A driverless truck stops beside a charging station, and a sprung shoe slides onto two contacts on its flank. Design that contact.
- Current up to 46 A at 51.2 V, many short charges a day.
- Two contacts sit 36 mm apart in a nylon block 22 mm deep, each in a 12.4 mm hole.
- A brass sleeve, 8.4 mm bore, 12 mm outside and 22 mm long, lines the hole, so the nylon isn't clamped.
- Behind it come the cable's eye, a 1.6 mm washer and an M8 nut 6.8 mm high.
- The shoe arrives from the side and must not catch. The face may stand up to 6 mm proud of the block.
- Keep at least 10 mm between the two contacts.
- Indoor air with dust.
- 400 a year.

Brass C360 conducts well enough and turns quickly, which suits 400 a year from bar. The M8 stem has a stress area of 36.6 mm², so 46 A makes only 1.3 A/mm².

The head is 22 mm across. It covers the 12.4 mm hole and seats on the sleeve's end, and it leaves 14 mm to its neighbour. It stands 4 mm proud, and its rim is a 45° cone over the full 4 mm, from 22 mm across at the block to a face of 14 mm, so that the shoe rides up. A 1 mm bevel isn't enough: it leaves the rim below it upright for 3 mm, and a sprung shoe that slides along the block catches on that. The face has no slot or flats to collect dirt or scrape the shoe. But a contact that is round all over can turn with its nut, and a joint left loose heats at 46 A. So the stem's end has a 4 mm hexagon socket, 5 mm deep, and a key holds it while a ring spanner tightens the nut. The socket ends 29 mm from the head, inside the nut, so the stem keeps its full section between nut and head.

The stem is 34 mm long. Sleeve, washer and nut take 30.4 mm, which leaves 3.6 mm for the cable's eye and the thread's lead-in. Nickel plating keeps the face from tarnishing between charges.

CAD program (build123d, mm):

```python
"""Charging contact."""

import math
from build123d import *

def sin(angle): return math.sin(math.radians(angle))


def cos(angle): return math.cos(math.radians(angle))


def tan(angle): return math.tan(math.radians(angle))


CONTACT = (22, 4, 34)
SOCKET = (4, 5)  # across flats and depth, for the key that holds the stem
FACE = Plane.XZ


def rounded(points):
    """A polygon whose corners are (u, v) or (u, v, radius)."""
    corners, arcs = [Vector(p[0], p[1]) for p in points], []
    for k, point in enumerate(points):
        at, radius = corners[k], point[2] if len(point) > 2 else 0
        back, on = (corners[k - 1] - at).normalized(), (corners[(k + 1) % len(points)] - at).normalized()
        half = back.get_angle(on) / 2
        arcs.append((at + back * radius / tan(half), at + (back + on).normalized() * radius * (1 / sin(half) - 1), at + on * radius / tan(half)) if radius else (at, None, at))
    return joined(arcs)


def joined(arcs):
    edges = []
    for (start, middle, end), following in zip(arcs, [*arcs[1:], arcs[0]]):
        if middle is not None:
            edges.append(Edge.make_three_point_arc(start, middle, end))
        if (following[0] - end).length > 1e-5:
            edges.append(Edge.make_line(end, following[0]))
    return Face(Wire(edges))


def turned(points, plane=FACE, axis=Axis.Z, mode=Mode.ADD):
    """Revolves a half section."""
    revolve(plane * rounded(points), axis, mode=mode)


def hexagon(flats):
    radius = flats / 2 / cos(30)
    return rounded([(radius * cos(60 * k), radius * sin(60 * k)) for k in range(6)])


with BuildPart() as contact:
    head, height, stem = CONTACT
    flats, depth = SOCKET
    # The rim slopes at 45 degrees over its whole height, so that the shoe rides up
    turned([(0, -stem), (3.2, -stem), (4, 0.8 - stem), (4, 0), (head / 2, 0), (head / 2 - height, height), (0, height)])
    extrude(Plane.XY.offset(-stem) * hexagon(flats), amount=depth, dir=(0, 0, 1), mode=Mode.SUBTRACT)

result = contact.part
```
